This upright spindle is the wrist of a manipulator arm: it hangs a tool and load of 270 kg, whose overhang makes about 1 kN m, and turns by hand in a fixed hub; 25 a year, in dust and heat. Measured upward from the tool's top face, a 75 mm lip seal sits at 25 to 33 mm, two tapered roller bearings of 60 mm bore and 23 mm width have their outer faces at 35 and 135 mm, a tab washer and M60 × 2 lock nut fill 135 to 147.5 mm, and a cap closes the space at 153 mm. The tool has a 50 mm pilot bore 8 mm deep, six M10 threads on a 160 mm circle and, on the same circle, a 10.2 mm hole for a 10 mm dowel that is pressed into the spindle, and a 12 mm brake disc of 134 mm bore is clamped above the joint by the same screws.

The overhang's full moment passes where the shaft meets its flange, which is where a welded joint would sit. I turn both from one billet of 42CrMo4, so there is no weld there, and seats and tool face can run true to each other. At this volume the chips cost less than a forging die.

The flange is 185 mm across and 20 mm thick, with six 11 mm holes and the dowel hole on the 160 mm circle. A pilot 6 mm high centres the tool.

Above it the shaft steps down once: 75 mm under the seal, then 60 mm from the shoulder at 35 mm for both bearings. There 1 kN m makes 47 MPa. The bearings' middles are 77 mm apart, so each carries 13 kN at most.

The nut's thread ends at 151 mm, 2 mm under the cap. A relief groove lets the thread run out, and a milled keyway takes the washer's tab.

CAD program (FreeCAD, mm):

```python
"""Short spindle."""

import FreeCAD as App
import Part
from FreeCAD import Vector
from math import cos, pi, radians, sin

CLEAR = {3: 3.4, 4: 4.5, 5: 5.5, 6: 6.6, 8: 9, 10: 11, 12: 13.5, 16: 17.5, 20: 22, 24: 26}
RUN = 0.06
X = Vector(1, 0, 0)
Z = Vector(0, 0, 1)
PLATE = 20
BEARING_BORE = 60
BEARING_W = 23
SEAL_BORE = 75
SEAT_DEPTH = 33
BEARING_EDGE = 1.5
KEYWAY = (-6, 22)
DOWEL_D = 10
TOOL_FLANGE_D = 185
TOOL_BOLT_R = 80
PILOT_D = 50
SHORT_HUB_Z, SHORT_HUB_L = 25, 120
KEY_W = 8


def polar(r, angle, z):
    return Vector(r * cos(radians(angle)), r * sin(radians(angle)), z)


def circle_of(count, r, start, z):
    return [polar(r, start + 360 * k / count, z) for k in range(count)]


def turn(points):
    """Revolves a half section, given as (radius, z), about Z."""
    corners = [Vector(r, 0, z) for r, z in points]
    section = Part.Face(Part.makePolygon(corners + corners[:1]))
    return section.revolve(Vector(0, 0, 0), Z, 360)


def drill(body, places, d, depth):
    """Holes from these places."""
    return body.cut([Part.makeCylinder(d / 2, depth, p, Z) for p in places])


def keyway(body, floor, middle, length):
    r = KEY_W / 2
    low, high = middle - length / 2, middle + length / 2
    a, b = Vector(floor, -r, low + r), Vector(floor, -r, high - r)
    c, d = Vector(floor, r, high - r), Vector(floor, r, low + r)
    slot = Part.Wire([
        Part.LineSegment(a, b).toShape(),
        Part.Arc(b, Vector(floor, 0, high), c).toShape(),
        Part.LineSegment(c, d).toShape(),
        Part.Arc(d, Vector(floor, 0, low), a).toShape(),
    ])
    return body.cut(Part.Face(slot).extrude(X * 5))


def tab_keyway(body, nut_z):
    """The slot for the tab of a lock washer MB12."""
    low, high = (nut_z + z for z in KEYWAY)
    return keyway(body, BEARING_BORE / 2 - 2.5, (low + high) / 2, high - low)


def groove(r, start, width, d):
    return [(r, start), (d / 2, start), (d / 2, start + width), (r, start + width)]


SHORT_NUT_Z = SHORT_HUB_Z + SHORT_HUB_L - SEAT_DEPTH + BEARING_W


def nut_thread(z):
    """Relief and thread M60 x 2 for a lock nut whose washer lies at z."""
    r = BEARING_BORE / 2
    return [*groove(r, z - 3, 4, BEARING_BORE - 3), (r, z + 14.5), (r - 1.5, z + 16)]


def tool_screws(z):
    return circle_of(6, TOOL_BOLT_R, 30, z)


def flanged_spindle(end):
    pilot, rim, land, seat = (PILOT_D - RUN) / 2, TOOL_FLANGE_D / 2, SEAL_BORE / 2, BEARING_BORE / 2
    shoulder = SHORT_HUB_Z + SEAT_DEPTH - BEARING_W
    body = turn([(0, -6), (pilot - 1, -6), (pilot, -5), (pilot, 0), (rim - 1, 0), (rim, 1), (rim, PLATE - 1), (rim - 1, PLATE), (land + 3, PLATE),
                 (land, PLATE + 3), (land, shoulder - 1.5), (land - 0.6, shoulder), (seat, shoulder), *nut_thread(SHORT_NUT_Z), *end])
    corner = [e for e in body.Edges
              if abs(e.CenterOfMass.z - shoulder) < 1e-3 and abs(e.Length - 2 * pi * seat) < 1e-3]
    body = body.makeFillet(BEARING_EDGE, corner)
    body = tool_holes(body, PLATE)
    return tab_keyway(body, SHORT_NUT_Z)


def tool_holes(body, thickness):
    body = drill(body, tool_screws(0), CLEAR[10], thickness)
    return drill(body, [Vector(TOOL_BOLT_R, 0, 0)], DOWEL_D, thickness)


result = flanged_spindle([(0, SHORT_NUT_Z + 16)])
Part.show(result)
```
